- Job: a pair of these holds the rear eye of an electric lift actuator on a mower's frame rail.
- Datum: the eye's pin, 10 mm, lying across the rail 43 mm above its flat top. The rail is 30 mm wide, its outer edge bent to an 8 mm radius; the pair's outer face stands 4 mm in from that side.
- The eye is 7.4 mm wide with an 11 mm radius. The pin's head and clip leave 20 mm for eye and lugs together.
- The actuator points forward. Its case begins 13 mm in front of the pin, reaches 17 mm below it, and tips 8° nose-down in use. The edge of its rear face is rounded 3 mm.
- Load: 1,200 N peak along the rail, mostly pushing backward, shared by the pair.
- Wet, dusty, vibrating. 2,000 a year.

The 20 mm grip less the 7.4 mm eye leaves room for two 6 mm plates with 0.3 mm of play on each side of the eye. Laser-cut S235 does it, with no folds. The outer plate overhangs the rail's rounded edge by 4 mm, where the gap grows to 1.1 mm, and its outer weld must fill that.

The push goes backward, so the foot reaches 28 mm behind the pin and only 9.5 in front, where the case tips down. Each lug takes 600 N at 43 mm height, or 25.8 N m. The foot is 37.5 × 6 mm, with a section modulus of 6 × 37.5² / 6 = 1,406 mm³, so the stress is 18 MPa.

The case sets the front edge. Tipped 8°, the case's rounded edge comes to 16 cos 8° − 14 sin 8° − 3 = 10.9 mm in front of the pin, 1.4 mm clear of the lug, and the pin's play in its hole takes 0.15 mm of that. The other 1.25 mm is for the hole, which is drilled after welding and can stray. With the edge 10.5 mm from the pin only 0.25 mm would be left, the hole can stray by more, and the case would then pry against the lug. At 9.5 mm there is still over 4 mm of steel in front of the hole.

The top corners are rounded. The hole is 10.3 mm, and each pair is drilled in one line after welding, so that the pin goes through without reaming.

The model, in build123d:

```python
"""Actuator lug."""

from build123d import *

CUT = Mode.SUBTRACT
RAIL_TOP = 340
PIVOT_Z = 294
CRANK_T = 6
TOP_PIN = (15, 89)
PIN_D = 10
PIN_Z = PIVOT_Z + TOP_PIN[1]


def side(y):
    """The plane at y in which a point is (x, z); it extrudes toward -y."""
    return Plane.XZ.offset(-y)


def outline(plane, *points):
    """A polygon; a point's third number rounds that corner."""
    with BuildSketch(plane) as sketch:
        Polygon(*[p[:2] for p in points], align=None)
        for p in points:
            if len(p) > 2 and p[2]:
                fillet(sketch.vertices().sort_by_distance((p[0], p[1], 0))[0], p[2])
    return sketch.sketch


def discs(plane, d, *centres):
    with BuildSketch(plane) as sketch:
        with Locations(*centres):
            Circle(d / 2)
    return sketch.sketch


drop = RAIL_TOP - PIN_Z
with BuildPart() as lug:
    extrude(outline(side(CRANK_T / 2), (-9.5, drop), (28, drop), (24, 12, 20), (-9.5, 12, 11)), CRANK_T)  # the front edge clears the tipped case
    extrude(discs(side(0), PIN_D + 0.3, (0, 0)), CRANK_T, both=True, mode=CUT)

result = lug.part
```
